- Closes the free end of a water manifold that stands outside a chiller, at a height where people brush past and handle hoses.
- The manifold is a stainless tube, 48.3 mm outside with a 2 mm wall, cut square. The cap is joined to it for good.
- The nearest branch opening begins 28 mm inside the tube's end and must stay clear.
- Clean water at 10 to 25 °C, laid out for 10 bar. On the 44.3 mm bore that is 1.0 × π/4 × 44.3² = 1,540 N outward.
- No hose or bracket is fixed to it.
- Two manifolds a unit make 1,200 caps a year.

With 1,540 N pushing it outward, the cap needs a sound weld and a disc that hardly bends. I turn it from a sawn disc of stainless 304, the tube's own material, so the TIG weld can be passivated with the rest.

A spigot 44.0 mm in diameter and 4 mm long enters the bore with 0.3 mm of play. It centres the cap while it is welded, and stays 24 mm short of the branch opening. The rim is 48.3 mm, flush with the tube, and 4 mm thick.

Spigot and rim together make 8 mm of solid metal. As a freely supported disc of 22 mm radius it sees about 1.24 × 1.0 × 22² / 8² = 9 MPa. A weld as deep as the tube's wall has 291 mm² of section, so it carries 1,540 / 291 = 5 MPa.

The outer edge is rounded to 3 mm for the sake of passing hands. That leaves 1 mm of straight rim beside the weld.

CAD program (build123d, mm):

```python
"""Manifold cap."""

from build123d import *

HEADER_D = 48.3
HEADER_WALL = 2
CAP_T, CAP_R, CAP_SPIGOT = 4, 3, 4


def turn(*corners, mode=Mode.ADD):
    """A profile of (diameter, z) corners, revolved about z."""
    with BuildSketch(Plane.XZ) as profile:
        Polygon(*[(d / 2, z) for d, z in corners], align=None)
    revolve(profile.sketch, Axis.Z, mode=mode)


spigot = HEADER_D - 2 * HEADER_WALL - 0.3
with BuildPart() as cap:
    turn((0, -CAP_SPIGOT), (spigot, -CAP_SPIGOT), (spigot, 0), (HEADER_D, 0), (HEADER_D, CAP_T), (0, CAP_T))
    fillet(cap.edges().filter_by(GeomType.CIRCLE).group_by(Axis.Z)[-1], CAP_R)

result = cap.part
```
